A laser scanner, 103 mm across and 0.65 kg with the sensor fixed to it, hangs upside down under a drone's tray and must look 10 degrees nose down; other sites will want other angles, at 20 aircraft a year. This part goes between them: above it are four posts with M3 threads at (±22, ±32) mm from its centre, and below, on the tilted face 23.5 mm under that centre, the scanner has a 1/4-20 thread between two 4.1 mm holes, 5.5 mm deep, for 4 x 10 mm dowels that are glued into this part, 88.9 mm apart on a line turned 28 degrees from the fore-and-aft axis. A landing pulls the scanner down with 84 N, and its head spins at up to 20 turns a second.

The tilt belongs in one machined face, so that a new site means a new angle in the fixture and no new tooling. I mill the piece from ABS, which weighs well under half of what aluminium would. The 84 N is only 21 N a post on average.

The outline is 94 x 76 mm with 14 mm corners, enough to hold both dowels. It is about 32 mm thick at the nose and 15 mm at the rear.

Plastic creeps under a tight screw, so each screw hole is sized for a brass sleeve that carries the preload: 4.5 mm at the posts, through 5 mm of material, and 9 mm in the centre, through 7.8 mm. Counterbores sink the post screws from below and the scanner's screw from above. The dowel holes are 4.1 mm and 6 mm deep.

Four pockets from below leave a 2.5 mm roof and take out weight. The two end ones are shifted sideways to keep clear of the dowels.

CAD program (CadQuery, mm):

```python
"""Scanner wedge. Hangs from z = 0; its slanted underside tips the scanner nose down."""

import math
import cadquery as cq

LIMITER_D, LIMITER_L, LIMITER_FLANGE = 4.5, 5, (8, 1)  # takes an M3 screw's preload past the plastic
WEDGE = (94, 76)
WEDGE_R = 14
WEDGE_H = 23.5
WEDGE_POSTS = (44, 64)
WEDGE_FLOOR, WEDGE_GRIP, FLANGE_PLAY = 2.5, 7.8, 0.5
WEDGE_POCKETS, POCKET_R = [(0, 23, 32, 25), (32, -5, 25, 40)], 5  # x, y, length, width, each with a twin opposite
SCANNER_LIMITER_D = 9
SCANNER_FLANGE = (15, 1.6)
DOWEL_HOLE_D, DOWEL_DEPTH = 4.1, 6
SCANNER_TILT = 10
DOWEL_PITCH = 88.9
DOWEL_ANGLE = 28


def corners(length, width, x=0):
    return [(x + i * length / 2, j * width / 2) for i in (-1, 1) for j in (-1, 1)]


def polar(r, angle, across=0):
    c, s = math.cos(math.radians(angle)), math.sin(math.radians(angle))
    return (r * c - across * s, r * s + across * c)


DOWELS = [polar(side * DOWEL_PITCH / 2, DOWEL_ANGLE) for side in (-1, 1)]
TILT = math.radians(SCANNER_TILT)
SCANNER_SEAT = cq.Plane(
    origin=(0, 0, -WEDGE_H),
    xDir=(math.cos(TILT), 0, math.sin(TILT)),
    normal=(-math.sin(TILT), 0, math.cos(TILT)),
)

wedge = (
    cq.Workplane("XY")
    .rect(*WEDGE)
    .extrude(-2 * WEDGE_H)
    .edges("|Z")
    .fillet(WEDGE_R)
    .cut(cq.Workplane(SCANNER_SEAT).rect(2 * WEDGE[0], 2 * WEDGE[1]).extrude(-2 * WEDGE_H))
)

for x, y, length, width in WEDGE_POCKETS:
    wedge = wedge.cut(
        cq.Workplane("XY", origin=(0, 0, -WEDGE_FLOOR))
        .pushPoints([(x, y), (-x, -y)])
        .rect(length, width)
        .extrude(-2 * WEDGE_H)
        .edges("|Z")
        .fillet(POCKET_R)
    )

posts = cq.Workplane("XY").pushPoints(corners(*WEDGE_POSTS))
wedge = wedge.cut(posts.circle(LIMITER_D / 2).extrude(-2 * WEDGE_H)).cut(
    cq.Workplane("XY", origin=(0, 0, -LIMITER_L))
    .pushPoints(corners(*WEDGE_POSTS))
    .circle((LIMITER_FLANGE[0] + FLANGE_PLAY) / 2)
    .extrude(-2 * WEDGE_H)
)

seat = cq.Workplane(SCANNER_SEAT)
wedge = (
    wedge.cut(seat.circle(SCANNER_LIMITER_D / 2).extrude(2 * WEDGE_H))
    .cut(
        seat.workplane(offset=WEDGE_GRIP)
        .circle((SCANNER_FLANGE[0] + FLANGE_PLAY) / 2)
        .extrude(WEDGE_H)
    )
    .cut(seat.pushPoints(DOWELS).circle(DOWEL_HOLE_D / 2).extrude(DOWEL_DEPTH))
)

result = wedge
```
